A small video camera hangs under the mast head of a survey boat, and the crew tilt it by hand: at least 30° down and 20° up, and it must stay where it is put in spray and waves. We build 150 a year.

The mounting face is level, at z 0, with two M3 threads above it at y ±8. The camera weighs 45 g. Its body is 28 mm long, 36 mm wide and 22 mm high, with a lens 20 mm across standing 5 mm proud in front. It has an M3 thread in the middle of each side, for thumb screws. Put that tilt axis at z -19. Behind, the mast's uprights begin 25 mm from the axis.

Tilting by hand and staying put calls for friction, so I make a springy U whose ears the thumb screws squeeze against the camera. It is 2 mm 5052, laser-cut flat, with two ears bent to a 2 mm inside radius, then anodised. At 150 a year it needs no special tool.

The ears stand 36 mm apart inside, the camera's own width, so a light turn of the screws grips. They are 24 mm wide and end in a 12 mm radius round the tilt axis, which leaves 13 mm to the mast.

The base carries two 3.4 mm holes for the mounting screws. It also ends the tilt. The camera's back corner meets the base at 34° down, and the lens meets the base's front edge at about 26° up, so the part is its own stop.

The part in CadQuery (millimetres):

```python
"""Camera yoke, drawn upside down: the mounting face is z = 0, and z runs down from it to the camera."""

import cadquery as cq

CLEAR = {3: 3.4, 4: 4.5, 5: 5.5, 6: 6.6, 8: 9, 12: 12.2, 16: 16.25}  # clearance holes
CAMERA_SCREW_Y, CAMERA_DROP, CAMERA_SIZE = 8, 19, (28, 36, 22)
YOKE_W, YOKE_T, YOKE_BEND_R = 24, 2, 2
SIDES = (-1, 1)
CAMERA_SCREWS = [(0, s * CAMERA_SCREW_Y) for s in SIDES]


def bent_block(width, height, radius):
    """A block standing on z = 0, its two lower edges along x rounded."""
    return (
        cq.Workplane("XY")
        .box(YOKE_W, width, height, centered=(True, True, False))
        .edges("|X and <Z")
        .fillet(radius)
    )


# a sheet bent to a U, its legs left long for the side profile to trim
height = CAMERA_DROP + YOKE_W
channel = bent_block(CAMERA_SIZE[1] + 2 * YOKE_T, height, YOKE_BEND_R + YOKE_T).cut(
    bent_block(CAMERA_SIZE[1], height, YOKE_BEND_R).translate((0, 0, YOKE_T))
)

# round-ended legs, with the pivot hole
profile = (
    cq.Workplane("XZ")
    .moveTo(-YOKE_W / 2, 0)
    .lineTo(YOKE_W / 2, 0)
    .lineTo(YOKE_W / 2, CAMERA_DROP)
    .threePointArc((0, CAMERA_DROP + YOKE_W / 2), (-YOKE_W / 2, CAMERA_DROP))
    .close()
    .moveTo(0, CAMERA_DROP)
    .circle(CLEAR[3] / 2)
    .extrude(CAMERA_SIZE[1], both=True)
)

result = (
    channel.intersect(profile)
    .faces("<Z")
    .workplane(origin=(0, 0, 0))
    .pushPoints(CAMERA_SCREWS)
    .hole(CLEAR[3])
)
```
